The drive that bends a robot thumb pushes back on its tail, and this part must carry that push into the thumb's two side plates.

Origin: the thumb's base joint, x along the thumb, y toward the pad. The plates' inner faces are 13.6 mm apart, centred on the drive. They carry two 2.012 mm cross pins at (8.2, −0.8) and (8.2, 2.2). The tail is a spherical bearing centred at (9, −7.2) with its axis along x; its ring is 9 mm across and 3 mm wide, its ball 6.8 mm. The drive's body starts at x 12. A screw with a 3.8 mm head enters the ball from the −x side.

The drive pushes the ring toward −x with up to 271 N, and a light return pull acts the other way. A return spring coiled round the base joint also needs an edge at (6, 4) for its leg, loaded by about 11 N. Build 1,000 a year.

The push is 271 N, but it acts 6.4 mm below the nearer pin and the pins are only 3 mm apart. The nearer pin therefore takes 271 × 9.4 / 3 = 850 N. Over the full 13.6 mm width that is 850 / (2 × 13.6) = 31 MPa, easy for 6061 aluminium. So I make the seat a block that fills the space between the plates, milled from solid.

It is 4.5 mm thick, from x 6 to 10.5. An 8.97 mm bore, 3 mm deep, takes the ring from the drive's side. Behind it a 1.5 mm thick shoulder carries the push. The 7.5 mm hole through the shoulder clears the ball and lets the tail screw in. Only the light return pull acts the other way, so the rim is staked over the ring; a retaining ring would need more length.

The upper rear corner is left square at (6, 4), where the spring's leg rests. The outer corners are rounded to 4 mm.

CAD program (CadQuery, mm):

```python
"""Thumb seat."""

import cadquery as cq

PIN_D = 2
THUMB_TAIL = (9, -7.2)
SEAT_PINS = ((8.2, -0.8), (8.2, 2.2))
BASE_PLATE_Z = 6.8
SEAT_R = 5.8
RING_SEAT = 8.97
RING_W = 3
BALL_ROOM = 7.5
STAKE_LIP, STAKE_GROOVE, STAKE_H = 8.3, (9.5, 10.5), 0.3  # the seat's rim is staked over the ring


def ring_seat(body, place):
    """Seat of an actuator's spherical bearing: a shoulder takes the rod's push, and the staked rim its pull."""
    face, (inner, outer) = RING_W / 2, STAKE_GROOVE
    groove = face - STAKE_H * (inner**2 - STAKE_LIP**2) / (outer**2 - inner**2)
    return (
        body.cut(place.workplane(offset=-face).circle(RING_SEAT / 2).extrude(RING_W + 1))
        .cut(place.circle(BALL_ROOM / 2).extrude(-6))
        .union(tube(place, inner, STAKE_LIP, face, face + STAKE_H))
        .cut(tube(place, outer, inner + 0.02, groove, face + 1))
    )


SEAT_CORNER = (THUMB_TAIL[0] - 3, 4)  # of the thumb seat; the torsion spring's leg presses on it
THUMB_RING = cq.Workplane("YZ", origin=(*THUMB_TAIL, 0))


def tube(place, outer, inner, low, high):
    return place.workplane(offset=low).circle(outer / 2).circle(inner / 2).extrude(high - low)


(x, y), (rear, top) = THUMB_TAIL, SEAT_CORNER
seat = (
    cq.Workplane("XY", origin=(rear, y - SEAT_R, 0))
    .box(x + RING_W / 2 - rear, top - (y - SEAT_R), 2 * BASE_PLATE_Z, centered=(False, False, True))
    .faces("<Y")
    .edges("|X")
    .fillet(4)
)
seat = ring_seat(seat, THUMB_RING)
seat = seat.cut(cq.Workplane("XY").pushPoints(SEAT_PINS).circle(PIN_D / 2).extrude(20, both=True))

result = seat
```
